One end of a small steel air tank has to be closed and given its air connection. The tank is a rectangular tube with a bore of 138 x 48 mm and 6 mm corner radii. The connection is central: a G1/8 stud, 8 mm long, that carries an adapter and an elbow outside. Pressure is 5.5 bar in use and 10 bar at proof, and the closure must be gas-tight for good. The yearly need is 160.

The closure is a flat plate that fits inside the bore, so that the tube's own edge stands proud and a fillet weld can run round the corner between them. Laser-cut S235 welds well to the tube. The outline is 1 mm smaller each way than the tube's measured bore, with corners to the tube's own radius: 137 x 47 mm with 6 mm corners for a bore of exactly 138 x 48 mm. A plate with only 0.1 mm a side in that bore, 137.8 x 47.8 mm, is too close: the bore of rolled tube can be 1 mm under size, and such a plate is then 0.8 mm too large to go in, even before the tube's inner weld seam is counted. In that tube even 137 x 47 mm has no play left, so the program starts from the bore itself. Before plates are cut, measure the bore and corners of the tube in hand and enter them there; grind the seam flush where the plate sits. The fillet weld easily bridges the 0.5 mm a side.

The thickness comes from the thread. At 12 mm the whole 8 mm stud is held, with metal to spare. Pressure asks for much less: at 10 bar a strip across the short side sees 1 × 47²/8 ÷ (12²/6) = 11.5 MPa, and even three times that at the hole is harmless. The port is drilled and tapped G1/8 right through.

The model, in FreeCAD:

```python
"""Tank end."""

import FreeCAD as App
import Part
from FreeCAD import Vector

BORE_W, BORE_H, BORE_R = 138, 48, 6  # nominal; enter the tube's measured bore and corner radius before cutting
PLATE_T = 12
TANK_PLAY = 1  # 0.5 a side, which the fillet weld bridges
PORT_D = 9.73


def make_tank_bulkhead():
    width = BORE_W - TANK_PLAY
    height = BORE_H - TANK_PLAY
    plate = Part.makeBox(width, height, PLATE_T, Vector(-width / 2, -height / 2, 0))
    corners = [e for e in plate.Edges if e.BoundBox.ZLength > PLATE_T / 2]
    return plate.makeFillet(BORE_R, corners)


plate = make_tank_bulkhead()
port = Part.makeCylinder(PORT_D / 2, PLATE_T + 2, Vector(0, 0, -1))

result = plate.cut(port)
Part.show(result)
```
